Design the right-hand crank of a small walking robot, which is also its last gear.

- Datum: outer face of the right hip cheek; distances run outward.
- Shaft: 2 mm knurled steel, ending at 5.2 mm. From 2.2 mm outward it has a flat 0.6 mm from its axis. With the flat up, the leg's pivot points forward.
- Leg: a plate 1.4 mm thick at 5.9 to 7.3 mm with a 3.2 mm hole. Throw 3 mm. A fixed plate at 7.7 mm keeps it on.
- Pinion: nylon, 9 teeth, module 0.5, 20 degrees, profile shift +0.4, centre distance 15.18 mm, ratio 52 to 9. It slides in from outside and rests at 1.8 to 4.8 mm.
- The pinion shaft's bearing boss, 4.6 mm across, ends at 1.45 mm.
- Torque: 0.05 N m walking, 0.22 N m stalled.
- 60,000 a year.

Gear, crank and leg pivot can be one acetal moulding, so the leg's hole runs directly on a slippery peg.

The 52 teeth are 2.2 mm wide, from 2.0 to 4.2 mm, and pass the bearing boss at 0.55 mm. Their outer ends are pointed over 0.4 mm because the pinion enters there. A hub reaches to 0.2 mm from the cheek.

A boss carries the peg out to the leg. The peg is 3 mm across and 2 mm long and ends 0.1 mm short of the fixed plate. Stalled, the leg pushes with 0.22/0.003 = 73 N. With the leg at its outermost, 1.4 mm from the root, that bends the peg to 39 MPa. The teeth fare worse: 17 N on 1.6 mm of full mesh is about 64 MPa, near yield, so a held leg is the limit.

The bore is round inside and flat-sided outside. The flat clocks the crank, and the step where it begins stops the press. A hole behind the peg avoids a thick lump.

The model, in build123d:

```python
"""Gear A. The right crank: its peg carries the right leg.

z = 0 is the outer face of the teeth, 4.2 mm out from the cheek, and z runs inward; y is the flat's side, and the peg stands at -x.
A_X, C_X and RIGHT_CHEEK are places along the shaft from the robot's middle, minus to its right.
"""

import math
from build123d import *

DRAFT = 1.0
RIB_DRAFT = 0.6
PLAY = 0.2  # running fits, on the diameter
PRESS = 0.03  # round bores on knurled shafts, on the diameter
LEAD_IN = 0.3
THROW = 3.0
LEG_X = 23.2  # seam of a leg, middle of a foot
MODULE, PRESSURE, BACKLASH, PROFILE_SHIFT = 0.5, 20.0, 0.08, 0.4
POINT, POINT_THIN, POINT_LOW = 0.4, 0.35, 0.5  # teeth that slide into mesh are pointed: over that length, that much thinner and that many modules lower
HIP_TEETH = 52
SHAFT_D = 2.0
HUB_D = 4.4
FLAT = 0.2  # of a shaft's diameter: the flat clocks the crank, and its end is the stop of the press


def sin(a): return math.sin(math.radians(a))


def cos(a): return math.cos(math.radians(a))


def tan(a): return math.tan(math.radians(a))


def polar(r, a, about=(0, 0)): return about[0] + r * cos(a), about[1] + r * sin(a)


A_X = (-21.5, -19.3)
C_X = (-27.6, -25.0)
CRANK_FLAT_X = 19.5
RIGHT_CHEEK = (-17.3, -15.7)
CLEAR_X = LEG_X - 0.3  # bosses end here, beside a leg's plate
JOURNAL_D = 3.0


def top(z): return Plane.XY.offset(z)


def rod(a, b, d, draft=0.0):
    """A pin from a to b that is d across at a and tapers toward b."""
    way = Vector(b) - Vector(a)
    plane = Plane(a, z_dir=way)
    return Solid.make_cone(d / 2, d / 2 - way.length * tan(draft), way.length, plane) if draft else Solid.make_cylinder(d / 2, way.length, plane)


def rod_z(at, z0, z1, d, draft=0.0): return rod((*at, z0), (*at, z1), d, draft)


def shape(points):
    """A polygon that looks up, whichever way round it is given."""
    area = sum(a[0] * b[1] - a[1] * b[0] for a, b in zip(points, [*points[1:], points[0]]))
    return Face(Wire.make_polygon(points if area > 0 else points[::-1]))


def oblong(us, vs): return shape([(us[0], vs[0]), (us[1], vs[0]), (us[1], vs[1]), (us[0], vs[1])])


def across(middle, width): return middle - width / 2, middle + width / 2


def pad(plane, us, vs, height, draft=RIB_DRAFT):
    """A rectangular pad on a plane, drafted away from it."""
    base = plane * oblong(us, vs)
    with BuildPart() as block:
        extrude(base if height > 0 else -base, amount=abs(height), taper=draft)
    return block.part


def toothed(teeth, shift, phase=0.0, addendum=1.0, dedendum=1.25, thinned=BACKLASH):
    """An involute gear's outline, with a tooth at the angle phase."""
    pitch = MODULE * teeth / 2
    base, tip, root = pitch * cos(PRESSURE), pitch + MODULE * (addendum + shift), pitch - MODULE * (dedendum - shift)
    involute = lambda a: math.degrees(tan(a)) - a
    at_pitch = math.degrees((MODULE * (math.pi / 2 + 2 * shift * tan(PRESSURE)) - thinned) / (2 * pitch))
    half = lambda r: at_pitch + involute(PRESSURE) - involute(math.degrees(math.acos(min(base / r, 1))))
    foot, edges = max(base, root), []
    for k in range(teeth):
        a, b = phase + 360 * k / teeth, phase + 360 * (k + 1) / teeth
        rise, fall = ([polar(r, a + way * half(r)) for r in (foot, (foot + tip) / 2, tip)] for way in (-1, 1))
        edges += [Edge.make_three_point_arc(*rise), Edge.make_line(rise[2], fall[2]), Edge.make_three_point_arc(*fall[::-1])]
        gap = [fall[0], polar(root, a + half(foot)), polar(root, b - half(foot)), polar(foot, b - half(foot))]
        gap = gap if root < foot else gap[1:3]
        edges += [Edge.make_line(p, q) for p, q in zip(gap, gap[1:])]
    return Face(Wire(edges))


def wheel_teeth(teeth, phase=0.0, end=False, shift=-PROFILE_SHIFT): return toothed(teeth, shift, phase, 1 - POINT_LOW * end, thinned=BACKLASH + POINT_THIN * end)


def sliding_teeth(outline, z0, z1, pointed):
    """Teeth from z0 to z1 that are pointed at the ends listed. outline(True) is their outline at such an end."""
    with BuildPart() as teeth:
        low, high = z0 + POINT * (z0 in pointed), z1 - POINT * (z1 in pointed)
        extrude(top(low) * outline(False), amount=high - low)
        for end in pointed:
            loft([top(low if end == z0 else high) * outline(False), top(end) * outline(True)], ruled=True)
    return teeth.part


def flat_on(d, z0, z1):
    """What a flat takes off the +y side of a shaft along z, and leaves standing in its bore."""
    return pad(top(z0), across(0, 2 * d), (d / 2 - FLAT * d, d), z1 - z0, 0)


def bore(d, z0, z1):
    """A hole along z with a lead-in at both ends."""
    r, c = d / 2, LEAD_IN
    with BuildPart() as hole:
        revolve(Plane.XZ * shape([(0, z0), (r + c / 2, z0), (r, z0 + c), (r, z1 - c), (r + c / 2, z1), (0, z1)]), Axis.Z)
    return hole.part


def spigot(a, b, d):
    """A plain peg from a to b with a lead-in at b."""
    with BuildPart() as peg:
        add(rod(a, b, d))
        chamfer(peg.edges().filter_by(GeomType.CIRCLE).sort_by_distance(b)[0], LEAD_IN)
    return peg.part


def hip_teeth(end): return wheel_teeth(HIP_TEETH, 180 / HIP_TEETH, end)


width, boss, hub = A_X[1] - A_X[0], -CLEAR_X - A_X[0], RIGHT_CHEEK[0] - PLAY - A_X[0]
with BuildPart() as gear:
    add(sliding_teeth(hip_teeth, 0, width, (0,)))
    with BuildSketch():
        with Locations((-THROW / 2, 0)):
            SlotCenterToCenter(THROW, HUB_D)
    extrude(amount=boss)
    add(rod_z((0, 0), width, hub, HUB_D))
    add(spigot((-THROW, 0, boss), (-THROW, 0, C_X[1] + 0.1 - A_X[0]), JOURNAL_D))
    add(rod_z((-THROW - 0.4, 0), width, 0.2, 2, DRAFT), mode=Mode.SUBTRACT)  # cored behind the peg
    add(bore(SHAFT_D - PRESS, boss, hub) - flat_on(SHAFT_D, boss, -CRANK_FLAT_X - A_X[0]), mode=Mode.SUBTRACT)

result = gear.part
```
